Requirements for the pointer of an engine tachometer, read against a black dial. Levels in mm from the dial's face.

- Carrier: a knurled brass bush, 3 mm outside, level 0.7 to 4.7, on the gauge's axis, tapered inside to 0.8 at the front.
- Scale: ticks start 26.5 (long) and 27.8 (short) from the axis and end at 32.8; the tip should reach into them without hiding them.
- Two dial screws, 11.4 from the axis, with 4 mm heads up to level 1.6.
- Glass at 8.4.
- It must balance about the axis, so that gravity and vibration don't move it. Another part on the spindle adds 0.15 g mm opposite the blade.
- Driving torque is only 0.2 N mm, so it must be light.
- Sunlight, -20 to +65 °C; 3,000 a year.

White ASA stands sunlight without paint and is light. I mould it straight over the bush's front 2.1 mm, where the knurl holds it; a 0.8 mm hole is left through the front.

The blade is 29.7 mm long, so it overlaps the ticks by 2 to 3 mm, and narrows from 1.8 to 1.1 mm. It is 1.2 mm thick. A 9 mm boss covers the bush.

Balance shapes the tail. The blade outside the boss has a moment of about 0.75 g mm. A tail as thin as the blade would have to be long or wide, so I make it as deep as the boss, 3.3 mm, by 3.1 mm wide and 11 mm long. With the boss's thicker rear side it gives 0.59 g mm, and the 0.15 from the other part makes up the rest. The tail's underside is at level 2.6, 1 mm above the screw heads.

CAD program (OpenSCAD, mm):

```openscad
// Pointer. Z = 0 is the blade's front face, 5.9 mm above the dial's face; +Z points to the glass.

$fn = 96;

blade_l = 29.7;
blade_root = 1.9;
blade_tip = 1.1;
tail_l = 11;
tail_w = 3.1;
boss_d = 9;
boss_rise = 0.4;
tip_d = 0.8;
blade_t = 1.2;
boss_t = 3.3;
pipe_d = 3;
taper = 1;

root_r = 1.5;  // fillets between the boss and the blade or tail
end_r = 0.4;   // rounded corners of the blade's tip and the tail's end
edge_r = 0.3;  // fillet around the boss's front face
eps = 0.01;

// Round post from Z = 0 down to -boss_t; r is its radius at Z = 0.
// A positive angle narrows it downwards, a negative one widens it.
module drafted_post(r, angle, over = 0) {
    translate([0, 0, -boss_t - over])
        cylinder(
            h = boss_t + 2 * over,
            r1 = r - (boss_t + over) * tan(angle),
            r2 = r + over * tan(angle)
        );
}

// Arm along +X with rounded end corners, filleted into the boss.
module arm(length, root, tip) {
    tilt = atan((root - tip) / 2 / length);
    side = root / 2 * cos(tilt);  // distance from the boss's centre to the arm's flank

    hull()
        for (x = [0, length - end_r], s = [-1, 1])
            translate([x, s * (side - end_r - x * sin(tilt)) / cos(tilt), 0])
                drafted_post(end_r, taper);

    // Centre of the root fillet, tangent to the boss and the flank
    reach = boss_d / 2 + root_r;
    angle = asin((side + root_r) / reach) - tilt;
    centre = reach * [cos(angle), sin(angle)];

    for (m = [0, 1])
        mirror([0, m, 0])
            difference() {
                translate([0, 0, -boss_t])
                    linear_extrude(height = boss_t)
                        polygon([
                            [0, 0],
                            [centre[0] - centre[1] * tan(tilt), 0],
                            centre
                        ]);
                translate([centre[0], centre[1], 0])
                    drafted_post(root_r, -taper, eps);
            }
}

module boss() {
    r = boss_d / 2;
    rotate_extrude()
        polygon(concat(
            [
                [0, -boss_t],
                [r - boss_t * tan(taper), -boss_t],
                [r, 0]
            ],
            [
                for (i = [0 : 24])
                    let (a = i * 90 / 24)
                    [r - edge_r + edge_r * cos(a), boss_rise - edge_r + edge_r * sin(a)]
            ],
            [[0, boss_rise]]
        ));
}

module under_blade() {
    translate([boss_d / 2 - 1, -boss_d / 2, -blade_t - boss_t])
        cube([blade_l, boss_d, boss_t]);
}

difference() {
    union() {
        boss();
        mirror([1, 0, 0])
            arm(tail_l, tail_w, tail_w);
        arm(blade_l, blade_root, blade_tip);
    }
    under_blade();
    translate([0, 0, -boss_t - eps])
        cylinder(h = boss_t - blade_t + eps, d = pipe_d);
    translate([0, 0, -boss_t - eps])
        cylinder(h = boss_t + boss_rise + 2 * eps, d = tip_d);
}
```
